The front of a drone's head is a separate panel, lit from behind by a lens and a light board. 100,000 a year are needed.

Datum: x from the centreline, y toward the tail, z up from the ground, in mm.

- Outer face at z 42.5: corners (0, −87.4) R62, (±27.7, −78) R5.5 and (±30.3, −52). The front leans back 7°, the sides 1.5°.
- Opening: ±25.6 at z 42.5, where the panel stands on the chin; its sides close in by 3°.
- Hood's underside: z 57.2 at y −74.5, 51.8 at −94, crown R95; side bevels of 24° through (±28, 52.3).
- Clamping: 1.4 screws at (±21.9, −72), between faces at z 42.5 and 43.6.
- Stops: behind at y −69.9, outboard at x ±24.4; in front, two tabs on the chin at x ±14 to ±18, up to z 43.7, 0.1 before the outer face; ribs behind the top edge at (±8, −80.35) and (±20, −77.5).
- Light board: front face y −76.2, 1.4 tapping screws at x ±16.2, z 45.4.
- A lit stripe 3.4 wide continues over the hood.

Everything here can be drawn along y, so I shape the panel for one straight pull in ABS.

A 1.2 mm wall follows the head's surface. It stays 0.2 mm clear of the opening's sides and tucks under the hood with 0.1 mm to spare, so the hood hides its top edge.

Two ears, 1.1 mm thick, fill the space between the clamping faces, so the nose screws hold the panel with no screws of its own. Their screw holes are slots open to the rear: closed holes would stand across the pull and need slides. The chin's two tabs keep the panel from sliding forward off the screws.

Two 3 mm bosses with 1.1 mm pilots end at y −76.2 and carry the light board.

The light figure is cut right through. Its bars are 1.15 mm wide, with about 1 mm of plastic between the narrow upright ones, and the middle bar is 3.4 mm wide to meet the hood's stripe.

CAD program (CadQuery, mm):

```python
"""Nose panel."""

import math
import cadquery as cq

WALL, FLANK_WALL = 1.2, 1.3  # all housings; the tall flanks that the hand grips
DRAFT = 0.7
SHUT_OFF = 3  # the lean of a notch's edges, where cavity and core shut on each other
PLAY = 0.1
PILOT = 1.1
CLEAR = 1.7
BOSS = 3.4
SIDES = (1, -1)
SEAM_HIGH = 42.5
HEAD_PLAN = [(0, -87.4, 62), (27.7, -78, 5.5), (30.3, -52, 100), (30.4, -23.2, 1.5), (14.8, -3, 0)]
NOSE_LEAN = 7
ROOF = [(-94, 53, 95), (-74.5, 58.4, 95), (-55, 61, 100), (-35.5, 61.8, 100), (-16, 62, 115),
        (3.5, 61.9, 140), (23, 61.4, 180), (42.5, 60.6, 230), (62, 59.4, 270)]  # y, height, crown radius
HOOD_BEVEL = [(-80, 28, 53.6, 24), (-16, 28, 58.6, 46)]  # y, a point x and z on it, its slope
STRIPE_W = 3.4
PANEL_HALF, LIGHT_W = 25.6, 1.15  # at the seam
GRILLE = [(4, 47, 53.2), (6.2, 46.8, 52.8), (8.4, 46.6, 52.3), (10.6, 47.8, 52)]  # x, from z, to z; 1 mm of plastic between the bars
BROW = [(11.8, 44.5), (14.4, 51), (23.2, 51)]
LOW_BROW = (15.6, 23.3, 48.3)
SHELL_SCREW = (21.9, -72)
EAR_T, EAR_HALF, EAR_TAIL = 1.1, 2.4, 2
LIGHT_Y = -76.2
LIGHT_SCREW = (16.2, 45.4)


def tan(degrees):
    return math.tan(math.radians(degrees))


def both(half):
    """The whole of an outline that is given for x >= 0."""
    return [*half, *((-x, *rest) for x, *rest in reversed(half) if x)]


def outline(corners, insets=None, z=0.0, least=0.2):
    """A closed counterclockwise wire through corners (x, y, radius), each side moved inward by its inset. No radius shrinks under least."""
    points, count = [cq.Vector(x, y, z) for x, y, _ in corners], len(corners)
    insets = insets or [0] * count
    ways = [(points[(k + 1) % count] - points[k]).normalized() for k in range(count)]
    turns = []
    for k, (_, _, radius) in enumerate(corners):
        a, b = ways[k - 1], ways[k]
        turn = a.cross(b).z
        tip = points[k] + (b * insets[k - 1] - a * insets[k]) * (1 / turn)
        if not radius:
            turns.append([tip])
            continue
        radius = max(radius - math.copysign(1, turn) * (insets[k - 1] + insets[k]) / 2, least)
        half = math.acos(a.dot(b)) / 2
        turns.append([
            tip - a * (radius * math.tan(half)),
            tip + (b - a).normalized() * (radius * (1 / math.cos(half) - 1)),
            tip + b * (radius * math.tan(half)),
        ])
    edges = []
    for k, turn in enumerate(turns):
        if len(turn) == 3:
            edges.append(cq.Edge.makeThreePointArc(*turn))
        edges.append(cq.Edge.makeLine(turn[-1], turns[(k + 1) % count][0]))
    return cq.Wire.assembleEdges(edges)


def roof(depth=0.0):
    """All that lies under the crowned roof."""
    sections, half = [], 38
    for y, top, radius in ROOF:
        top -= depth
        edge = top - radius + math.sqrt(radius**2 - half**2)
        corners = [cq.Vector(*p) for p in [(half, y, edge), (half, y, 0), (-half, y, 0), (-half, y, edge)]]
        crown = cq.Edge.makeThreePointArc(corners[-1], cq.Vector(0, y, top), corners[0])
        sections.append(cq.Wire.assembleEdges([crown, *(cq.Edge.makeLine(a, b) for a, b in zip(corners, corners[1:]))]))
    return cq.Workplane(obj=cq.Solid.makeLoft(sections))


def bevel(depth):
    """What a bevel along the right side of the roof takes away."""
    sections = []
    for y, x, z, slope in HOOD_BEVEL:
        z -= depth / math.cos(math.radians(slope))
        points = [(x - 9, y, z + 9 * tan(slope)), (x + 8, y, z - 8 * tan(slope)), (x + 8, y, 80), (x - 9, y, 80)]
        sections.append(cq.Wire.makePolygon([cq.Vector(*p) for p in points], close=True))
    return cq.Workplane(obj=cq.Solid.makeLoft(sections, True))


def head_walls(depth=0.0):
    plan = both(HEAD_PLAN)
    leans = [NOSE_LEAN, 1.5, 1.5, *[DRAFT] * (len(plan) - 6), 1.5, 1.5, NOSE_LEAN]
    depths = [depth * (FLANK_WALL / WALL if 1 < k < len(plan) - 2 else 1) for k in range(len(plan))]
    sections = [outline(plan, [d + (z - SEAM_HIGH) * tan(lean) for d, lean in zip(depths, leans)], z) for z in (32, 65)]
    return cq.Workplane(obj=cq.Solid.makeLoft(sections, True))


def light_bar(x0, x1, z0, z1):
    """An upright or level light bar, through the panel along y."""
    return (
        cq.Workplane("XZ", origin=((x0 + x1) / 2, -70, (z0 + z1) / 2))
        .rect(x1 - x0, z1 - z0)
        .extrude(25)
        .edges("|Y")
        .fillet(0.5)
    )


def brow():
    """The bent light bar that runs under the grille and out to both sides."""
    half = LIGHT_W / 2
    (x0, z0), (x1, z1), (x2, _) = BROW
    shift = half * math.tan(math.atan2(z1 - z0, x1 - x0) / 2)
    corners = both([
        (x0 + shift, z0 - half, 1.8 + half),
        (x1 + shift, z1 - half, 1.8 - half),
        (x2, z1 - half, 0.5),
        (x2, z1 + half, 0.5),
        (x1 - shift, z1 + half, 1.8 + half),
        (x0 - shift, z0 + half, 1.8 - half),
    ])
    return (
        cq.Workplane("XY")
        .add(outline(corners, z=70))
        .toPending()
        .extrude(25)
        .rotate((0, 0, 0), (1, 0, 0), 90)
    )


# the nose wall, inside its opening and under the roof
opening = (
    cq.Workplane("XY", origin=(0, -81, SEAM_HIGH))
    .rect(2 * (PANEL_HALF - 2 * PLAY), 22 - 4 * PLAY)
    .extrude(17.5, taper=SHUT_OFF)
)
hood_bevel = bevel(WALL + PLAY)
panel = (
    head_walls()
    .cut(head_walls(WALL))
    .intersect(opening)
    .intersect(roof(WALL + PLAY))
    .cut(hood_bevel)
    .cut(hood_bevel.mirror("YZ"))
)

# the nose's light bars
half = LIGHT_W / 2
panel = panel.cut(brow()).cut(light_bar(-STRIPE_W / 2, STRIPE_W / 2, 46.2, 60))
for side in SIDES:
    for x, z0, z1 in GRILLE:
        panel = panel.cut(light_bar(side * x - half, side * x + half, z0, z1))
    x0, x1 = sorted((side * LOW_BROW[0], side * LOW_BROW[1]))
    panel = panel.cut(light_bar(x0, x1, LOW_BROW[2] - half, LOW_BROW[2] + half))

# ears under the nose screws, and bosses for the light board
post_x, post_y = SHELL_SCREW
light_x, light_z = LIGHT_SCREW
mid_wall = head_walls(WALL / 2)
ear_y = post_y + EAR_TAIL
ear_length = ear_y + 82
ear_inset = 0.03
ear_spread = ear_length * tan(0.5) - ear_inset
boss_length = LIGHT_Y + 84
boss_r = (BOSS - 0.4) / 2
for side in SIDES:
    ear = (
        cq.Workplane("XZ", origin=(side * post_x, ear_y, SEAM_HIGH + EAR_T / 2))
        .rect(2 * (EAR_HALF - ear_inset), EAR_T - 2 * ear_inset)
        .workplane(offset=ear_length)
        .rect(2 * (EAR_HALF + ear_spread), EAR_T + 2 * ear_spread)
        .loft(ruled=True)
        .intersect(mid_wall)
    )
    notch_length = CLEAR / 2 + 5
    notch = (
        cq.Workplane("XY", origin=(side * post_x, post_y + 5 - notch_length / 2, 40))
        .rect(CLEAR, notch_length)
        .extrude(6)
        .edges("|Z")
        .fillet(0.8)
    )
    boss = cq.Workplane(
        obj=cq.Solid.makeCone(
            boss_r,
            boss_r + boss_length * tan(1),
            boss_length,
            cq.Vector(side * light_x, LIGHT_Y, light_z),
            cq.Vector(0, -1, 0),
        )
    ).intersect(mid_wall)
    pilot = cq.Workplane("XZ", origin=(side * light_x, LIGHT_Y, light_z)).circle(PILOT / 2).extrude(3.9)
    panel = panel.union(ear).cut(notch).union(boss).cut(pilot)

panel = panel.cut(cq.Workplane("XY", origin=(0, -77.5, 38)).rect(60, 35).extrude(SEAM_HIGH - 38))

result = panel
```
